Needed: a fuel tank for a glow-engined model helicopter, carried between two side plates and visible from outside so that the pilot can read the level.

Datum: centre of the plates' openings, midway between the plates.

- Plates: inner faces at 30 mm each side, 1.9 mm thick. Openings 99 x 61 mm with 11.5 mm corners, each lined by a rubber rim that leaves 95.8 x 57.8 mm and lies 1.5 mm thick on the inner face.
- Contents: at least 0.4 litre of methanol fuel with oil.
- Filling and hoses: a rubber stopper with a 23 mm plug, from above, on the middle plane; its seat 42 mm up.
- A cross post 6.35 mm thick lies 57 mm behind and 3 mm below the datum.
- A silencer at up to 200 °C stands 53 mm to the left.
- Load: 3 g landings, engine vibration, and the silencer's pressure, which one of the two hoses leads into the tank to feed the engine.
- 1,000 a year.

Methanol fuel and a visible level point to unpigmented HDPE. A closed hollow body with one neck is a blow moulding, with walls of 1.2 mm.

The room between the plates alone would hold about 0.35 litre. So the tank also passes through both openings and ends 44 mm from the middle, which brings it to about 0.5 litre. It stops there to keep 9 mm of air to the silencer; the wall's temperature has to be tested.

Between the plates the body is 106 x 68 mm, larger than the openings. Its shoulders rest against the rubber rims, which locate it without screws and damp vibration. At the rear this length leaves 0.8 mm to the cross post. The silencer's pressure takes up part of that: at an assumed 10 kPa the flat of the rear wall, 57 x 38 mm and held at its edges, bulges by about 0.3 mm in cold HDPE (900 MPa), and by more when warm. So the gap and the plug's seal have to be tested on a warm tank under pressure.

The mould opens sideways, with 1.5° of draft towards each end. The 24 mm neck is reamed to 21.6 mm, so the 23 mm plug seals by squeeze.

CAD program (FreeCAD, mm):

```python
"""Tank."""

import math
import FreeCAD as App
import Part
from FreeCAD import Vector

INSIDE = 30
TANK_L = 96
TANK_H = 58
TANK_HALF = 44
TANK_STEP = 5
TANK_WALL = 1.2
RIM = 1.5
NECK_D = 24
NECK_H = 8


def rounded_rectangle(length, width, radius, z):
    """A wire with round corners, centred on the z axis."""
    x, y = length / 2, width / 2
    cx, cy = x - radius, y - radius
    up = Vector(0, 0, 1)
    return Part.Wire([
        Part.makeLine(Vector(-cx, -y, z), Vector(cx, -y, z)),
        Part.makeCircle(radius, Vector(cx, -cy, z), up, 270, 360),
        Part.makeLine(Vector(x, -cy, z), Vector(x, cy, z)),
        Part.makeCircle(radius, Vector(cx, cy, z), up, 0, 90),
        Part.makeLine(Vector(cx, y, z), Vector(-cx, y, z)),
        Part.makeCircle(radius, Vector(-cx, cy, z), up, 90, 180),
        Part.makeLine(Vector(-x, cy, z), Vector(-x, -cy, z)),
        Part.makeCircle(radius, Vector(-cx, -cy, z), up, 180, 270),
    ])


def tank_step(half, grow, edge):
    """A rounded block that tapers both ways from z = 0."""
    length, width, radius = TANK_L + 2 * grow, TANK_H + 2 * grow, 10 + grow
    draft = half * math.tan(math.radians(1.5))
    plan = rounded_rectangle(length, width, radius, 0)
    lower, upper = [
        Part.makeLoft([plan, rounded_rectangle(length - 2 * draft, width - 2 * draft, radius - draft, way * half)], True, True)
        for way in (-1, 1)
    ]
    step = lower.fuse(upper)
    return step.makeFillet(edge, [e for e in step.Edges if abs(abs(e.CenterOfMass.z) - half) < 0.01])


def tank_body(inset):
    """The tank's skin, or the room inside it; the mould opens along z, and the neck points to +y."""
    core = INSIDE - RIM - inset
    wide = tank_step(core, TANK_STEP - inset, 3 - inset)
    step = tank_step(TANK_HALF - inset, 0.75 - inset, 8 - inset)
    body = wide.fuse(step)
    shoulder = [e for e in body.Edges if abs(abs(e.CenterOfMass.z) - core) < 0.01 and e.distToShape(step)[0] < 0.01]
    body = body.makeFillet(0.6 + inset, shoulder)

    neck_r = NECK_D / 2 - inset
    neck = Part.makeCylinder(neck_r, TANK_H / 2 + TANK_STEP + NECK_H + inset, Vector(0, 0, 0), Vector(0, 1, 0))
    body = body.fuse(neck)
    foot = []
    for e in body.Edges:
        middle = e.valueAt((e.FirstParameter + e.LastParameter) / 2)
        if abs(math.hypot(middle.x, middle.z) - neck_r) < 0.01 and abs(middle.y - TANK_H / 2 - TANK_STEP + inset) < 0.5:
            foot.append(e)
    return body.makeFillet(3 + inset, foot)


result = tank_body(0).cut(tank_body(TANK_WALL))
Part.show(result)
```
